A flat air cylinder at 6 bar needs a piston that closes a clamp by pulling and opens it by pushing.
- Bore: flat oval, 17 mm end radius, 61 mm between centres. Its flats bow outward under pressure.
- Seals: two oval U-cups, 4.6 mm long, one for each direction, for a groove root of 12.2 mm radius.
- Rod: a 10 mm spindle behind a 14.5 mm shoulder, sealed by a 10 x 1.5 O-ring; M10 lock nut behind, 16 mm across flats.
- Closed: the piston comes to rest with up to 2,050 N on the cylinder's bottom, 19 mm behind the rod's shoulder. That face has a 21 mm hole in its middle and 6 mm air holes 32 mm either side. Air must reach the piston at once.
- Open: it meets a soft ring of 31 mm diameter round the rod.
- Yearly number: 400.

An oval cannot be turned, so the piston is milled from 6061-T6 flat bar, and slot cutters make the seal grooves. It is 0.4 mm smaller than the bore all round; the seals' lips bridge the gap. The body is 16 mm long and holds two 5 mm grooves.

At closed it must not rest on its whole face, or the air would have little area to start on. Two feet, 3 mm high, stand on the bottom instead. Each is 14 x 16 mm and reaches from 14 to 28 mm off centre, between the middle hole and the air holes, and clear of the nut. Together they have 448 mm², so 1,670 N from the air and 384 N from the toggle give 4.6 MPa.

The rod bore is 10.1 mm, with a groove of 12.4 x 2.1 mm for the O-ring, 3 mm from the front face.

The model, in CadQuery:

```python
"""Piston."""

import cadquery as cq

LEAD = 0.5
OVAL_L = 61
BORE_R = 17
SEAL_LEAD = 0.3
PISTON_L, PISTON_PLAY, PISTON_LAND, PISTON_GROOVE, PISTON_ROOT_R = 16, 0.4, 1.8, 5, 12.2
PISTON_GROOVES = (PISTON_LAND, PISTON_L - PISTON_LAND - PISTON_GROOVE)
FOOT_Y, FOOT_W, FOOT_H = (14, 28), 16, 3  # the piston's two feet, which stand on the bottom when closed
PISTON_BORE, ROD_RING_AT, ROD_RING_D, ROD_RING_W = 10.1, 3, 12.4, 2.1


def across(x):
    """A section of the cylinder at x."""
    return cq.Workplane("YZ", origin=(x, 0, 0))


piston = (
    across(0)
    .slot2D(OVAL_L + 2 * (BORE_R - PISTON_PLAY), 2 * (BORE_R - PISTON_PLAY))
    .extrude(PISTON_L)
    .faces("<X or >X")
    .edges()
    .chamfer(LEAD)
)

for x in PISTON_GROOVES:
    groove = (
        across(x)
        .slot2D(OVAL_L + 2 * BORE_R, 2 * BORE_R)
        .slot2D(OVAL_L + 2 * PISTON_ROOT_R, 2 * PISTON_ROOT_R)
        .extrude(PISTON_GROOVE)
    )
    piston = piston.cut(groove)

foot_at = sum(FOOT_Y) / 2
feet = (
    across(PISTON_L)
    .pushPoints([(foot_at, 0), (-foot_at, 0)])
    .rect(FOOT_Y[1] - FOOT_Y[0], FOOT_W)
    .extrude(FOOT_H)
)
piston = piston.union(feet)

bore = (
    cq.Workplane("XY")
    .polyline([
        (0, 0),
        (0, PISTON_BORE / 2 + SEAL_LEAD),
        (SEAL_LEAD, PISTON_BORE / 2),
        (ROD_RING_AT, PISTON_BORE / 2),
        (ROD_RING_AT, ROD_RING_D / 2),
        (ROD_RING_AT + ROD_RING_W, ROD_RING_D / 2),
        (ROD_RING_AT + ROD_RING_W, PISTON_BORE / 2),
        (PISTON_L, PISTON_BORE / 2),
        (PISTON_L, 0),
    ])
    .close()
    .revolve(360, (0, 0, 0), (1, 0, 0))
)

result = piston.cut(bore)
```
